Design the frame that carries two gripper jaws at the end of a light arm. Two 3.95 mm pins cross it, one 20 mm directly above the other; it always stays upright. The jaws turn on them and are 7.5 mm wide, with 0.25 mm free each side before any paint. The arm's upper link leaves 11.5 mm between its two bushes. The lower link stands on the far side only, and its one bush ends 5.75 mm from the middle.

A pull wire in a sheath works the lower jaw. It comes from behind, rising 15° to the rear, and passes 13 mm from the lower pin, on its upper side, and 0.8 mm to the near side. The sheath ends in a ferrule with a 3.06 mm press spigot 1.8 long, and pushes with up to 20 N. A spring 14.7 mm long fits between that spigot's end and the jaw's lever, 1 mm ahead of the lower pin.

The upper link's web starts 8 mm behind the upper pin, its underside 5 mm above the link's pin line. It must stop on your part at 18° above level. 400 a year, indoors.

Two cheeks joined by a rear wall give the pins double support and the sheath something to push on. That is a narrow U, laser cut from 1.5 mm aluminium 5052 and formed over a mandrel, since it is only 8 mm wide inside. Outside it measures 11 mm, which leaves 0.25 mm to each bush.

The wall stands square to the wire, so the ferrule sits straight in a 3 mm hole. Its outer face is 15.5 mm behind the lower pin, which leaves the spring its 14.7 mm. Bending across the 8 mm gap is 20 × 8 / 4 = 40 N·mm. On the 7 mm of wall left beside the hole that makes 15 MPa.

The wall is 10 mm high. Its top rear corner lies 10.4 mm from the upper pin and meets the link's web at 18°, so the stop needs no extra piece. The pin holes are reamed in line to 4 mm. The ferrule's hole comes within 0.2 mm of the near bend, which would pull it out of round, so it is drilled and reamed to 3 mm after forming.

The part is powder coated with all five holes plugged, since 0.06 mm of powder on each face would close the pin holes to 3.88 mm, too small for the pins. On the cheeks the powder leaves 0.19 mm of each 0.25 mm gap.

CAD program (CadQuery, mm):

```python
"""Wrist bracket, drawn tipped back 15 degrees: from the lower pin, x runs to the rear parallel to the wire, and -y is the near side.
As the arm's links rise, its wall's top meets the upper link's web, and is the stop that keeps the sheath from kinking."""

from math import cos, radians, sin
import cadquery as cq

SHEET = 1.5
SMALL_CHAMFER = 0.3
PITCH = 20  # between the two pins
PIN = 4  # the reamed holes
WRIST_HALF, WRIST_END = 5.5, 5
WRIST_WALL, WRIST_WALL_EDGES, WIRE_ANGLE = 15.5, (8.5, 18.5), 15
JAW_LEVER = 13
WIRE_Y = -0.8
FERRULE_SEAT = 3


def polar(radius, angle, about=(0, 0)):
    return (about[0] + radius * cos(radians(angle)), about[1] + radius * sin(radians(angle)))


WRIST_PINS = [(0, 0), polar(PITCH, 90 - WIRE_ANGLE)]

knee, (low, high) = WRIST_WALL - 2 * SHEET, WRIST_WALL_EDGES

side = (
    cq.Workplane("XZ", origin=(0, SHEET - WRIST_HALF, 0))
    .pushPoints([polar(PITCH / 2, 90 - WIRE_ANGLE)])
    .slot2D(PITCH + 2 * WRIST_END, 2 * WRIST_END, 90 - WIRE_ANGLE)
    .extrude(SHEET)
    .polyline([(0, 0), polar(WRIST_END, -40), (knee, low), (knee, high), polar(WRIST_END, 20, WRIST_PINS[1]), WRIST_PINS[1]])
    .close()
    .extrude(SHEET)
    .pushPoints(WRIST_PINS)
    .circle(PIN / 2)
    .cutThruAll()
)

wall_plane = cq.Workplane("XY", origin=(knee - 1, 0, low))
wall_length = WRIST_WALL - (knee - 1)
wall = (
    wall_plane.box(wall_length, 2 * WRIST_HALF, high - low, centered=(False, True, False))
    .edges("|Z and >X")
    .fillet(2 * SHEET)
)
inside = (
    wall_plane.box(wall_length - SHEET, 2 * (WRIST_HALF - SHEET), high - low, centered=(False, True, False))
    .edges("|Z and >X")
    .fillet(SHEET)
)
ferrule_seat = (
    cq.Workplane("YZ", origin=(WRIST_WALL, WIRE_Y, JAW_LEVER))
    .circle(FERRULE_SEAT / 2)
    .extrude(-SHEET)
)

bracket = side.union(side.mirror("XZ")).union(wall.cut(inside)).cut(ferrule_seat)

# The rims of the pivot holes on the near side
result = (
    bracket.faces("<Y")
    .edges("%CIRCLE")
    .edges(cq.selectors.RadiusNthSelector(0))
    .chamfer(SMALL_CHAMFER)
)
```
